This shaft charges the closing springs of a circuit breaker. A ratchet turns it with 7 N m, and two cams press on rollers with 0.9 kN each.

Positions along the shaft, from the middle, right positive:

- Bushes of 14 bore, 41 to 47 on both sides.
- Cams, 22 to 28 on both sides.
- On the left also a spacer, a latch cam and a spacer, from −28 to −40.8.
- On the right also the plastic hub of a flag, 28.3 to 40.8, bore 14.2. It swings freely on the shaft and keeps the right cam on its seat.
- Cams and latch cam have 17.1 bores with two flats 14.1 apart; the spacers' bore is 17.
- Ratchet wheel, −56 to −47.3: bore 13.1, flats 10.6 apart.
- A handle plate swings freely at −60.3 to −56.3, bore 10. A clip for an 8 mm groove, 1 thick, keeps it on.

All flats are parallel. The left end may reach −66, the right end 50. Greased, indoors, 4000 a year.

Every part has to slide on from an end, so the diameters fall from the middle outward: 18, 17, 14, and on the left 13 and 10. The 18 mm middle gives both cams a shoulder to sit against. Seats and journals are 0.06 under their nominal sizes.

Flats milled on the seats carry the torque, 14 apart for the cams and 10.5 for the ratchet wheel. No keyway weakens the shaft, and the cams can't slip out of step with each other.

The cams bend it most: 0.9 kN × 19 mm from the bush makes 17 N m. In the 18 mm middle that is 30 MPa. Even a round core of 14 at the flats would see only 63 MPa.

I turn it from heat-treated 42CrMo4, whose journals and flats wear well without later hardening that could warp it.

CAD program (CadQuery, mm):

```python
"""Camshaft."""

import cadquery as cq

SIDES = (-1, 1)
RUN = 0.06
GAP = 0.2
PLATE_IN, PLATE_T = 43, 4
PLATE_OUT = PLATE_IN + PLATE_T
CAM_X = 22
CAM_T = 6
CAM_SEAT, RATCHET_SEAT = (17, 14), (13, 10.5)  # the diameter, and the width over the flats
CAMSHAFT_D = 18
JOURNAL_D = 14
PUSH_X = -56
ROOT_X = -60.3
RATCHET_W = -PLATE_OUT - 0.3 - PUSH_X


def turned(start, *steps, edge=0.4):
    """A shaft along x from start; each step is a diameter and the x at which it ends. Both ends are chamfered."""
    corners, x = [], start
    for d, end in steps:
        corners += [(x, d / 2), (end, d / 2)]
        x = end
    first, last = corners[0][1], corners[-1][1]
    return (
        cq.Workplane("XY")
        .polyline([(start, 0), (start, first - edge), (start + edge, first), *corners[1:-1], (x - edge, last), (x, last - edge), (x, 0)])
        .close()
        .revolve(360, (0, 0, 0), (1, 0, 0))
    )


def camshaft_seats():
    """From where to where each seat reaches, its diameter and its width over the flats."""
    return [(PUSH_X - 0.1, PUSH_X + RATCHET_W, *RATCHET_SEAT), (2 + GAP - PLATE_IN, -CAM_X, *CAM_SEAT), (CAM_X, CAM_X + CAM_T + 0.1, *CAM_SEAT)]


ratchet, left, right = camshaft_seats()
journal, seat = JOURNAL_D - RUN, CAM_SEAT[0] - RUN
camshaft = turned(ROOT_X - 3.2, (10 - RUN, ROOT_X - 1.25), (8, ROOT_X - GAP), (10 - RUN, ratchet[0]), (RATCHET_SEAT[0] - RUN, ratchet[1]), (journal, left[0]),
                  (seat, left[1]), (CAMSHAFT_D, right[0]), (seat, right[1]), (journal, PLATE_OUT + 1))
for x0, x1, d, flats in camshaft_seats():
    for s in SIDES:
        camshaft = camshaft.cut(cq.Workplane("XY").box(x1 - x0, 2 * d, d).translate(((x0 + x1) / 2, 0, s * (flats + d) / 2)))

result = camshaft
```
